The fence of a biscuit joiner rests on the board and sets the slot's height. Datum: the middle of the edge between its underside and its upright back. Sizes in mm.

- The back slides 35 up and down an 8 thick plate, whose edges lie 57.5 left and 50 right and are undercut at 30 degrees from 0.8 behind its front.
- A 5.8 shaft runs fore and aft, 46 left and 33.5 up. Its rear end must be free to shift 0.2 sideways. A leaf spring, 24 x 2.3 x 0.7, presses it leftwards from the fence's back.
- An M5 clamp bolt runs sideways at the right edge, 9 forward and 25.5 up. Its jaw, 24 high, hooks the plate's right edge and levers on the fence about 20 forward.
- 150 N upwards, 31 forward and 30 to one side.
- The user reads the height in millimetres, 5 to 40 from the underside down to the slot's middle, and sees a pencil mark at the centre. The height's index is a mark on the plate beside its left edge, 54 up with the fence lowest and 19 up with it highest.
- 40,000 a year.

An L-shaped die casting in aluminium A380 carries all these interfaces in one piece. The foot reaches 62.5 mm forward, is 125 mm wide, and thins from 4.2 to 3.2 mm. The load's 150 × 31 = 4.7 N m passes into the 3.5 mm upright through two gussets, 30.5 mm each side of the centre, in line with the load.

The left lip runs 53 mm up the plate's edge and keeps the fence square; its undercut is milled. On the right, two short lips leave 24.6 mm for the jaw, and a lug gives it a heel and traps the bolt's nut.

A boss gives the shaft 8 mm of reamed bearing. The last 2.5 mm at the back is widened by 0.25 mm each way, so the shaft can swing. A pocket beside it holds the leaf. A 9 mm wide slot and a groove from it to the front edge show the pencil mark, and the left lip carries the scale. Its notches, one for each millimetre, lie in the lip's rear edge and are read from the side, where a longer run inward wouldn't show. Every fifth is therefore cut deeper, 0.8 mm against 0.35. Without figures the scale still couldn't be read, so they are pad-printed in black on the lip's outer face after painting, one at every fifth notch, from 5 at the top to 40 at the bottom. They are 2.5 mm high and in a narrow type, at most 3 mm wide. Ending 0.5 mm short of the deep notches, they start 5.5 − 0.8 − 0.5 − 3 = 1.2 mm behind the upright's bead, which stands 1.1 mm proud beside the 10, and so leave the printing pad room.

The part in FreeCAD (millimetres):

```python
"""Fence."""

import FreeCAD as App
import Part
from FreeCAD import Vector
from math import radians, tan

CAST_DRAFT, MOULD_DRAFT, LEAST_DRAFT = 1.5, 1, 0.6
PLATE_LEFT = -57.5
PLATE_RIGHT = 50
DOVETAIL, DOVETAIL_LAND = 30, 0.8
FENCE_Z, FENCE_DROP, FENCE_RISE, INDEX_Z = 29.5, 15, 20, 68.5
FENCE_REACH, FENCE_HALF, FENCE_R, FENCE_H, FENCE_T, FENCE_RIGHT = 62.5, 62.5, 32, 58.5, 3.5, 56.5
GUSSET_Y, GUSSET_REACH, GUSSET_H, BEAD_Z, LIP_FOOT, LIP_H = 30.5, 44, 47, 48.5, 5.5, 5.5
HEIGHT_Y, HEIGHT_Z, HEIGHT_BOSS = -46, 33.5, 10.5
EJECTOR_MARKS = ((21, 15), (-57.5, 16.5), (48.5, 40), (-36.5, 39.5))
SHAFT_D = 6
SHAFT_PLAY = 0.2
SHAFT_FLOAT = 0.25
SHAFT_LAND = 8
LEAF_L = 24
LEAF_W = 2.3
LEAF_T = 0.7
LEAF_BEND = 10
CLAMP_X = -9
CLAMP_Z = 25.5
LUG_IN = 52.5
LUG_REACH = 21.5
JAW_H = 24

X, Y, Z = Vector(1, 0, 0), Vector(0, 1, 0), Vector(0, 0, 1)


def lean(height, angle=CAST_DRAFT):
    return height * tan(radians(angle))


def nearest(shapes, point):
    """The edge or face whose centre lies nearest to point."""
    return min(shapes, key=lambda shape: (shape.CenterOfMass - point).Length)


def polygon(points):
    return Part.makePolygon(points + points[:1])


def prism(points, direction):
    return Part.Face(polygon(points)).extrude(direction)


def drafted(points, reach, draft):
    """A convex polygon square to the x axis, drawn out along x and narrowing by draft."""
    inset = lean(abs(reach), draft)
    far = []
    for before, point, after in zip(points[-1:] + points[:-1], points, points[1:] + points[:1]):
        u, v = (before - point).normalize(), (after - point).normalize()
        far.append(point + (u + v) * (inset / u.cross(v).Length) + X * reach)
    return Part.makeLoft([polygon(points), polygon(far)], True, True)


def round_outline(centres, r, axis=X):
    """A wire round equal circles, whose centres run anticlockwise about axis."""
    edges = []
    for before, centre, after in zip(centres[-1:] + centres[:-1], centres, centres[1:] + centres[:1]):
        u, v = (centre - before).normalize(), (after - centre).normalize()
        start, end = centre + u.cross(axis) * r, centre + v.cross(axis) * r
        middle = centre + (u - v).normalize() * r
        edges.append(Part.Arc(start, middle, end).toShape())
        edges.append(Part.LineSegment(end, after + v.cross(axis) * r).toShape())
    return Part.Wire(edges)


def round_drafted(centres, r, reach, draft, axis=X):
    """A round-cornered outline drawn out along axis and narrowing by draft."""
    far = [centre + axis * reach for centre in centres]
    inset = lean(abs(reach), draft)
    return Part.makeLoft([round_outline(centres, r, axis), round_outline(far, r - inset, axis)], True, True)


def rect(x, y0, y1, z0, z1, reach, draft, r=0):
    """A rectangle square to the x axis, its corners rounded to r, drawn out along x."""
    corners = [
        Vector(x, y0 + r, z0 + r),
        Vector(x, y1 - r, z0 + r),
        Vector(x, y1 - r, z1 - r),
        Vector(x, y0 + r, z1 - r),
    ]
    if r:
        return round_drafted(corners, r, reach, draft)
    return drafted(corners, reach, draft)


def dovetail(x):
    """How far an edge of the tilt plate has fallen back, x behind its front face."""
    return lean(x - DOVETAIL_LAND, DOVETAIL)


SIGHT_SLOT = ((-39.5, 0), (-16, 0), 9)
LEAF_Y, LEAF_BOW = HEIGHT_Y + (SHAFT_D - SHAFT_PLAY) / 2, lean(LEAF_L / 2, LEAF_BEND / 2)


def leaf_pocket():
    """In the fence's back, beside the height shaft."""
    return rect(
        0,
        LEAF_Y - 1.2,
        LEAF_Y + LEAF_T + LEAF_BOW + 0.05,
        HEIGHT_Z - LEAF_L / 2 - 0.6,
        HEIGHT_Z + LEAF_L / 2 + 0.6,
        -LEAF_W - 0.1,
        MOULD_DRAFT,
        0.5,
    )


def fence_casting():
    root, tip, narrow = 4.2, 3.2, FENCE_HALF - lean(FENCE_REACH, MOULD_DRAFT)
    profile = prism(
        [
            Vector(0, -70, 0),
            Vector(0, -70, 11),
            Vector(-FENCE_T, -70, 11),
            Vector(-FENCE_T, -70, root),
            Vector(-FENCE_REACH - 1, -70, tip),
            Vector(-FENCE_REACH - 1, -70, 0),
        ],
        Y * 140,
    )
    profile = profile.makeFillet(5, [nearest(profile.Edges, Vector(-FENCE_T, 0, root))])
    fence = prism(
        [
            Vector(0, -FENCE_HALF, 0),
            Vector(0, FENCE_HALF, 0),
            Vector(-FENCE_REACH, narrow, 0),
            Vector(-FENCE_REACH, -narrow, 0),
        ],
        Z * 12,
    )
    corners = [nearest(fence.Edges, Vector(-FENCE_REACH, y, 6)) for y in (-narrow, narrow)]
    fence = fence.makeFillet(FENCE_R, corners).common(profile).Solids[0]
    top = nearest(fence.Faces, Vector(-34, 0, 3.7))
    rim = sorted(top.Edges, key=lambda edge: edge.CenterOfMass.x)[:-1]
    fence = fence.makeFillet(1.2, rim)
    fence = fence.cut(Part.makeBox(20, 70 - FENCE_RIGHT, 12 - root, Vector(-20, FENCE_RIGHT, root)))

    upright = rect(0, -FENCE_HALF, FENCE_RIGHT, root - 1, FENCE_H, -FENCE_T, MOULD_DRAFT)
    back_edge = nearest(upright.Edges, Vector(-FENCE_T, (FENCE_RIGHT - FENCE_HALF) / 2, FENCE_H))
    fence = fence.fuse(upright.makeFillet(2.5, [back_edge]))

    for reach, draft in ((-2.5, 15), (FENCE_T, -MOULD_DRAFT)):
        # it runs round both ends
        ends = [Vector(-FENCE_T, -FENCE_HALF + 1.3, BEAD_Z), Vector(-FENCE_T, FENCE_RIGHT - 1.3, BEAD_Z)]
        fence = fence.fuse(round_drafted(ends, 4.6 / 2, reach, draft))

    for side in (-1, 1):
        y = side * GUSSET_Y
        thin = 3.6 / 2 - lean(FENCE_REACH, MOULD_DRAFT)
        taper = prism(
            [
                Vector(0, y - 3.6 / 2, 0),
                Vector(0, y + 3.6 / 2, 0),
                Vector(-FENCE_REACH, y + thin, 0),
                Vector(-FENCE_REACH, y - thin, 0),
            ],
            Z * FENCE_H,
        )
        gusset = prism(
            [
                Vector(-1, y - 2, 1),
                Vector(-1, y - 2, GUSSET_H),
                Vector(-FENCE_T - 1, y - 2, GUSSET_H),
                Vector(-GUSSET_REACH - 2, y - 2, 1),
            ],
            Y * 4,
        ).common(taper)
        fence = fence.fuse(gusset)

    fence = fence.cut(rect(-FENCE_T, -24, 24, 21, BEAD_Z - 3, FENCE_T, 3, 6))

    (start, _), (end, _), width = SIGHT_SLOT
    fence = fence.cut(round_drafted([Vector(start, 0, 0), Vector(end, 0, 0)], width / 2, root + 1, 3, Z))
    fence = fence.cut(
        prism(
            [
                Vector(-FENCE_REACH, 0, tip - 0.6),
                Vector(-FENCE_REACH, 1.3, tip + 0.7),
                Vector(-FENCE_REACH, -1.3, tip + 0.7),
            ],
            X * (FENCE_REACH + start),
        )
    )

    boss_h = HEIGHT_BOSS - FENCE_T
    boss = Part.makeCone(15 / 2, 15 / 2 - lean(boss_h, 4), boss_h, Vector(-FENCE_T, HEIGHT_Y, HEIGHT_Z), Vector(-1, 0, 0))
    fence = fence.fuse(boss).cut(leaf_pocket())
    for y, z in EJECTOR_MARKS:
        fence = fence.cut(Part.makeCylinder(5 / 2, 0.25, Vector(-FENCE_T, y, z), X))

    # Lips round the tilt plate's edges; the jaw lies between the right ones, which have ramps there
    lip = rect(0, -FENCE_HALF, PLATE_LEFT + dovetail(LIP_H), LIP_FOOT, FENCE_H, LIP_H, CAST_DRAFT).common(
        prism(
            [
                Vector(0, 0, LIP_FOOT),
                Vector(LIP_H, 0, LIP_FOOT + 4),
                Vector(LIP_H, 0, FENCE_H),
                Vector(0, 0, FENCE_H),
            ],
            Y * -70,
        )
    )
    # Height scale, in millimetres; figures are printed on the outer face, beside the deeper notches
    for rise in range(-FENCE_DROP, FENCE_RISE + 1):
        depth = 0.35 if rise % 5 else 0.8
        z = INDEX_Z - FENCE_Z - rise
        tick = prism(
            [
                Vector(LIP_H - depth, -FENCE_HALF, z),
                Vector(LIP_H + 0.1, -FENCE_HALF, z - 0.4),
                Vector(LIP_H + 0.1, -FENCE_HALF, z + 0.4),
            ],
            Y * 1.5,
        )
        lip = lip.cut(tick)
    fence = fence.fuse(lip)

    for side, far in ((-1, LIP_FOOT), (1, FENCE_H)):
        near, inner = CLAMP_Z + side * (JAW_H / 2 + 0.3), PLATE_RIGHT + 0.5
        ramp = drafted(
            [
                Vector(0, inner, far),
                Vector(0, FENCE_RIGHT, far),
                Vector(0, FENCE_RIGHT, near),
                Vector(0, inner + 1.5, near),
                Vector(0, inner, near + side * 4),
            ],
            FENCE_T,
            CAST_DRAFT,
        )
        fence = fence.fuse(ramp)

    # Clamp lug: two low ribs hold the nut
    reach = FENCE_T - LUG_REACH
    lug = rect(-FENCE_T, LUG_IN, FENCE_RIGHT, CLAMP_Z - JAW_H / 2, CLAMP_Z + JAW_H / 2, reach, LEAST_DRAFT)
    for side in (-1, 1):
        lug = lug.fuse(
            rect(-FENCE_T, 43, LUG_IN + 1, CLAMP_Z + side * 7.5, CLAMP_Z + side * 10, reach, LEAST_DRAFT)
        )
        lug = lug.fuse(
            rect(-FENCE_T, LUG_IN - 2.5, LUG_IN + 1, CLAMP_Z + side * 4.05, CLAMP_Z + side * 8.5, reach, LEAST_DRAFT)
        )
    jaw_outline = Part.makeBox(LUG_REACH, 20, JAW_H, Vector(-LUG_REACH, 40, CLAMP_Z - JAW_H / 2))
    corners = [nearest(jaw_outline.Edges, Vector(-LUG_REACH, 50, CLAMP_Z + side * JAW_H / 2)) for side in (-1, 1)]
    jaw_outline = jaw_outline.makeFillet(9, corners)
    return fence.fuse(lug.common(jaw_outline))


def make_fence():
    plate = prism(
        [
            Vector(0, PLATE_LEFT + dovetail(0), 0),
            Vector(LIP_H + 1, PLATE_LEFT + dovetail(LIP_H + 1), 0),
            Vector(LIP_H + 1, -50, 0),
            Vector(0, -50, 0),
        ],
        Z * FENCE_H,
    )
    height_bore = Part.makeCylinder(SHAFT_D / 2, HEIGHT_BOSS + 1, Vector(-HEIGHT_BOSS, HEIGHT_Y, HEIGHT_Z), X)
    clamp_bore = Part.makeCylinder(5.5 / 2, 5, Vector(CLAMP_X, FENCE_RIGHT, CLAMP_Z), Vector(0, -1, 0))
    ends = [Vector(0, HEIGHT_Y - SHAFT_FLOAT, HEIGHT_Z), Vector(0, HEIGHT_Y + SHAFT_FLOAT, HEIGHT_Z)]
    shaft_slot = Part.Face(round_outline(ends, SHAFT_D / 2)).extrude(
        X * (SHAFT_LAND - HEIGHT_BOSS)  # lets the shaft's rear end shift sideways
    )
    return fence_casting().cut(plate).cut(height_bore).cut(clamp_bore).cut(shaft_slot).removeSplitter()


result = make_fence()
Part.show(result)
```
